This is the wall of the meat cylinder in a hand-cranked sausage stuffer, open at the top and welded at its lower edge to a floor pressing of 140 mm inside and 143 mm outside diameter. Heights are from that edge. The floor pressing holds 0.14 L, and the whole must take 3 L. A piston with a lip seal, 141.4 mm across when free, comes down into it from above. With the piston raised, its face is 232.5 mm up, and the cylinder tips back under it about pegs 22 mm up. Brackets are welded to the outside at the pegs and 138 mm above them, between side frames 168 mm apart. Pressure is 1.5 bar in hard use and 3.8 bar if the crank is forced. It touches raw meat, is washed daily and is handled by its rim. We need 3,000 a year.

At 3.8 bar the hoop stress in a 1.5 mm wall is 0.38 x 70 / 1.5 = 18 MPa, so pressure doesn't set the thickness. Matching the floor's edge for a clean butt weld does. I use 304 sheet: laser cut, rolled, seam welded, with the seam dressed flush where the seal runs, then sized and polished.

The wall is 214 mm high. Its straight bore adds 3.15 L to the floor's share, so 3 L goes in with some room above. Taller would be risky: as the cylinder tips, the front of the rim swings through a radius of 206 mm about the pegs and passes 4 mm under the piston.

The mouth flares at 20 degrees to more than 144 mm, so the seal's lip enters without folding. The flare runs out into a rolled bead, 156 mm across, which stiffens the mouth, hides the cut edge and still clears the frames by 6 mm a side.

The bead is closed, as the rim meets raw meat. Rolled through only 270 degrees, it would stop 1.5 mm short of the wall and leave a slot all round that holds meat juice and can't be washed out. So I roll it on to 300 degrees, where its edge meets the flare, and close it there with a continuous TIG seam. Edge and flare meet in a sharp notch, which the seam fills; it is dressed to a smooth hollow of 1.5 mm radius before the wall is polished.

The part in FreeCAD (millimetres):

```python
"""Cylinder. The rolled and seam-welded wall, with a flared mouth that runs out into the rolled rim."""

from math import cos, radians, sin, tan
import FreeCAD as App
import Part
from FreeCAD import Vector

BORE, WALL_T = 140, 1.5
FLOOR_Z = 127
FLOOR_H = 14
MOUTH_Z, RIM_D, BEAD_R = 355, 156, 3
SEAM_ANGLE = 270  # from here the TIG seam covers the bead, whose edge is rolled on to 300 degrees
FLARE, FLARE_BEND = 20, 6  # the mouth leads the seal's lip in


def polar(centre, r, angle):
    return centre + Vector(r * cos(radians(angle)), 0, r * sin(radians(angle)))


middle, curl = (BORE + WALL_T) / 2, BEAD_R - WALL_T / 2
bead = Vector(RIM_D / 2 - BEAD_R, 0, MOUTH_Z - BEAD_R - FLOOR_Z - FLOOR_H)
start = 180 - FLARE
mouth = polar(bead, curl, start)
corner_z = mouth.z - (mouth.x - middle) / tan(radians(FLARE))
bend = Vector(middle + FLARE_BEND, 0, corner_z - FLARE_BEND * tan(radians(FLARE / 2)))
bend_outer, bend_inner = FLARE_BEND + WALL_T / 2, FLARE_BEND - WALL_T / 2
inside = BEAD_R - WALL_T  # radius inside the bead, and of the seam's hollow, which this makes a quarter circle
seam = polar(bead, BEAD_R + inside, start - SEAM_ANGLE)

# bore side, up and over the bead
p1 = Vector(BORE / 2, 0, 0)
p2 = Vector(BORE / 2, 0, bend.z)
p3 = polar(bend, bend_outer, start)
p4 = polar(bead, BEAD_R, start)
p5 = polar(bead, BEAD_R, start - SEAM_ANGLE)
# over the seam to the flare and down the outside
p6 = polar(seam, inside, start)
p7 = polar(bend, bend_inner, start)
p8 = Vector(BORE / 2 + WALL_T, 0, bend.z)
p9 = Vector(BORE / 2 + WALL_T, 0, 0)

profile = Part.Wire([
    Part.makeLine(p1, p2),
    Part.Arc(p2, polar(bend, bend_outer, 180 - FLARE / 2), p3).toShape(),
    Part.makeLine(p3, p4),
    Part.Arc(p4, polar(bead, BEAD_R, start - SEAM_ANGLE / 2), p5).toShape(),
    Part.Arc(p5, polar(seam, inside, start - 45), p6).toShape(),
    Part.makeLine(p6, p7),
    Part.Arc(p7, polar(bend, bend_inner, 180 - FLARE / 2), p8).toShape(),
    Part.makeLine(p8, p9),
    Part.makeLine(p9, p1),
])
wall = Part.Face(profile).revolve(Vector(0, 0, 0), Vector(0, 0, 1), 360)

# the closed space in the bead
result = wall.cut(Part.makeTorus(bead.x, inside, Vector(0, 0, bead.z)))
Part.show(result)
```
